- Turns the spline nut that rotates a robot's tool shaft, at up to 300 rpm with fast reversals.
- Driven by a 15 mm wide 3GT belt, 330 mm long, from a 20-tooth pinion 85.2 mm away. The ratio must be 4:1. The belt runs from 4 mm below the nut's end face to 11 mm above it, and flanges at the pinion guide it.
- Datum: the nut's end face. The nut is 43.5 mm across, with six M4 threads, 8 mm deep, on a 34 mm circle. The 20 mm shaft slides through it.
- Room along the axis: screw heads lie 6 mm below the datum and another pulley 14 mm above. Posts stand 43 mm from the axis.
- Peak torque 11 N m.
- Clean, lightly greased surroundings inside a cover.
- 3,000 a year.

Four times 20 gives 80 teeth, and a wheel 75.6 mm across its tips, which leaves room for the belt's back inside the posts. The torque pulls on the belt with 11 / 0.038 = 290 N.

The nut's end face is too close to the neighbouring pulley for the whole toothed width to stand above it. The rim therefore reaches 4.5 mm down over the nut and 12 mm up: 16.5 mm for a 15 mm belt. The overlap also centres the wheel on the nut's 43.5 mm diameter.

A 5 mm web takes six M4 screws. At peak torque each sees 11 / (6 x 0.017) = 108 N. Their heads sit in a 43 mm recess, below the rim. The 22 mm bore clears the shaft by 1 mm all round.

6061 keeps the inertia low for the reversals. The wheel is turned from ready-toothed bar and drilled in a jig.

The part in CadQuery (millimetres):

```python
"""Spline nut pulley."""

import math
import cadquery as cq

CLEARANCE = {3: 3.4, 4: 4.5, 5: 5.5, 6: 6.6, 8: 9, 10: 11}  # ISO 273 medium
LEAD_IN = 0.5


def polar(radius, angle):
    return cq.Vector(radius * math.cos(math.radians(angle)), radius * math.sin(math.radians(angle)))


def turn(spot, angle):
    return polar(spot.Length, math.degrees(math.atan2(spot.y, spot.x)) + angle)


BELT_PITCH = 3
BELT_LINE = 0.38
GROOVE_DEPTH, GROOVE_ROOT_R, GROOVE_FLANK_R, GROOVE_TIP_R = 1.14, 0.85, 1.52, 0.25  # 3GT
ROLL_BELT_2 = (20, 80, 330, 15, 291)  # small, large, length, width, z


def pulley_d(teeth):
    return round(teeth * BELT_PITCH / math.pi - 2 * BELT_LINE, 2)


SHAFT_D = 20
SPLINE_NUT = (43.5, 232, 295)
SPLINE_CIRCLE = 34
PULLEY_WEB = 5


def toothed_section(teeth, z):
    """The section of 3GT pulley bar: each groove has a round root, arched flanks and rounded tips."""
    tip = pulley_d(teeth) / 2
    root = cq.Vector(tip - GROOVE_DEPTH + GROOVE_ROOT_R, 0)  # root, flank and crest are the centres of the arcs on +y
    flank = cq.Vector(tip, -math.sqrt((GROOVE_FLANK_R - GROOVE_ROOT_R) ** 2 - (tip - root.x) ** 2))
    within, apart = tip - GROOVE_TIP_R, GROOVE_FLANK_R + GROOVE_TIP_R
    between = math.acos((flank.Length ** 2 + within ** 2 - apart ** 2) / (2 * flank.Length * within))
    crest = turn(flank.normalized() * within, math.degrees(between))
    low, high = (flank + (centre - flank).normalized() * GROOVE_FLANK_R for centre in (root, crest))
    land = crest.normalized() * tip
    mirrored = [cq.Vector(spot.x, -spot.y) for spot in (land, high, low)]
    corners = [*mirrored, low, high, land, turn(mirrored[0], 360 / teeth)]
    radii = (-GROOVE_TIP_R, GROOVE_FLANK_R, GROOVE_ROOT_R, GROOVE_FLANK_R, -GROOVE_TIP_R, -tip)

    start = turn(corners[0], 180 / teeth)
    section = cq.Workplane("XY", origin=(0, 0, z)).moveTo(start.x, start.y)
    for k in range(teeth):
        for corner, radius in zip(corners[1:], radii):
            end = turn(corner, (k + 0.5) * 360 / teeth)
            section = section.radiusArc((end.x, end.y), radius)
    return section.close()


SPLINE_PULLEY = (ROLL_BELT_2[1], SPLINE_NUT[0], SPLINE_CIRCLE, 4.5, 12)  # teeth, nut, circle, over, beyond


def mouth(z):
    """Selects the round edges about the axis at one level."""
    return cq.selectors.BoxSelector((-1, -1, z - 0.1), (1, 1, z + 0.1))


teeth, nut, circle, over, beyond = SPLINE_PULLEY
seat, recess, bore = nut / 2, circle / 2 + 4.5, SHAFT_D / 2 + 1

# A wheel that is turned from toothed bar
pulley = (
    toothed_section(teeth, -over)
    .extrude(over + beyond)
    .cut(cq.Workplane("XY").circle(seat).extrude(-over))
    .cut(cq.Workplane("XY", origin=(0, 0, PULLEY_WEB)).circle(recess).extrude(beyond - PULLEY_WEB))
    .edges(mouth(-over) + mouth(beyond))
    .chamfer(LEAD_IN)
)

pulley = (
    pulley.cut(cq.Workplane("XY").circle(bore).extrude(PULLEY_WEB))
    .edges("%CIRCLE")
    .filter(lambda edge: abs(edge.radius() - bore) < 0.01)
    .chamfer(0.3)
)

holes = (
    cq.Workplane("XY")
    .polarArray(circle / 2, 0, 360, 6)
    .circle(CLEARANCE[4] / 2)
    .extrude(PULLEY_WEB)
)

result = pulley.cut(holes)
```
